This is the stop that rises behind a withdrawn circuit breaker's bottom plate when the key lock is locked, and folds 60° forwards when it is released; 1,500 a year go into dry cabinets. From the axis of its 6 mm hexagon shaft (y rearwards, z up), the plate's edge arrives at z = 22.5, must be stopped before y = −18 against 300 N at z = 23, and must pass freely over the folded blade. The blade moves in a slot 3.2 mm wide from y = −49.4 to 6.5, in a tray sheet at z = −6.5 to −4 above a frame floor at z = −22.5, and carries a 4 × 8 mm pin that stops it under the tray; raised, it must catch a rocker pivoted at y = 22, z = 0, whose flat underside lies 9.5 mm above that pivot, reaches 31 mm forwards and rises 36° at rest, after 9° of swing and without being folded by it.

A shove must not reach the key, so it has to turn the blade harder onto its own stop. The toe therefore holds the pin 14.5 mm ahead of the shaft, where it bears under the tray with 300 × 23 / 14.5 = 476 N. The toe sweeps to 21.3 mm below the axis, 1.2 mm above the frame floor, so the pin can hardly sit further out.

The blade is flat 2.5 mm S355, laser-cut and zinc-plated, with a broached 6.05 mm hexagon and a reamed 3.97 mm seat for the pin.

- **Front edge:** it meets the plate at y ≈ −27. Folded, it lands on the slot's front end after 60°, and the blade's highest point is 4.5 mm below the plate.
- **Hub:** its 7.5 mm radius stands 0.2 mm from the slot's rear end, so under a shove it lands there and relieves the shaft.
- **Barb:** its edge slopes 27°, matching the rocker after 9°. Its rear end bears 3 mm on the holding side of the shaft.

CAD program (FreeCAD, mm):

```python
"""Sensing blade."""

from math import cos, radians, sin

import FreeCAD as App
import Part
from FreeCAD import Vector

SHEET = 2.5
REAR_Y = 278
ROD_Y = 300
SHAFT_H = 6.5
HEX_HOLE = 6.05
BLADE_CURVE = [(-11, -3.8), (-27.3, 23), (-25.3, 52)]
BLADE_TIP, BLADE_TIP_R, BLADE_NOTCH, HUB_R = (-22, 54), 2, (0.5, 14.5), 7.5
BLOCK, SHOULDER = 9, (-32.5, -16.5)  # the rocker's angle when its lip lands on the blade's barb, and the barb's ends along the lip; drawn out
TOE, TOE_R, DOWEL, DOWEL_HOLE = -14.5, 4.5, (4, 8), 3.97  # the blade's toe with its ISO 2338 stop pin
TILT = 36
WEB_H = 12


def swung(point, angle):
    """A point (y, z) turned about the x axis."""
    c, s = cos(radians(angle)), sin(radians(angle))
    return point[0] * c - point[1] * s, point[0] * s + point[1] * c


def moved(point, offset):
    """A point (y, z) moved by an offset (y, z)."""
    return point[0] + offset[0], point[1] + offset[1]


def on_sheet(points):
    """Points (y, z) on the sheet's low side."""
    return [Vector(-SHEET / 2, y, z) for y, z in points]


def arc(points):
    return Part.Arc(*on_sheet(points)).toShape()


def lines(*points):
    return Part.makePolygon(on_sheet(points)).Edges


TOE_END = (TOE, -SHAFT_H - DOWEL[0] / 2)
BARB = [moved(swung((y, WEB_H - SHEET), BLOCK - TILT), (ROD_Y - REAR_Y, 0)) for y in SHOULDER]


def hexagon(flats):
    corner = (flats / 2 / cos(radians(30)), 0)
    points = on_sheet([swung(corner, 60 * i) for i in range(6)])
    return Part.Face(Part.makePolygon(points + points[:1]))


hub = [swung((HUB_R, 0), angle) for angle in (30, 0, -100)]
toe = [moved(TOE_END, swung((TOE_R, 0), angle)) for angle in (-70, 180, 90)]

outline = Part.Wire(
    [arc(BLADE_CURVE)]
    + lines(BLADE_CURVE[-1], BLADE_TIP, *BARB, BLADE_NOTCH, hub[0])
    + [arc(hub)]
    + lines(hub[-1], toe[0])
    + [arc(toe)]
    + lines(toe[-1], BLADE_CURVE[0])
)
blade = Part.Face(outline).extrude(Vector(SHEET, 0, 0))

# the two corners at the tip, across the sheet
tip = [
    e for e in blade.Edges
    if abs(e.CenterOfMass.x) < 0.01 and e.CenterOfMass.z > BLADE_CURVE[-1][1] - 0.1
]
blade = blade.makeFillet(BLADE_TIP_R, tip)

blade = blade.cut(hexagon(HEX_HOLE).extrude(Vector(SHEET, 0, 0)))
blade = blade.cut(Part.makeCylinder(DOWEL_HOLE / 2, SHEET, on_sheet([TOE_END])[0], Vector(1, 0, 0)))

result = blade
Part.show(result)
```
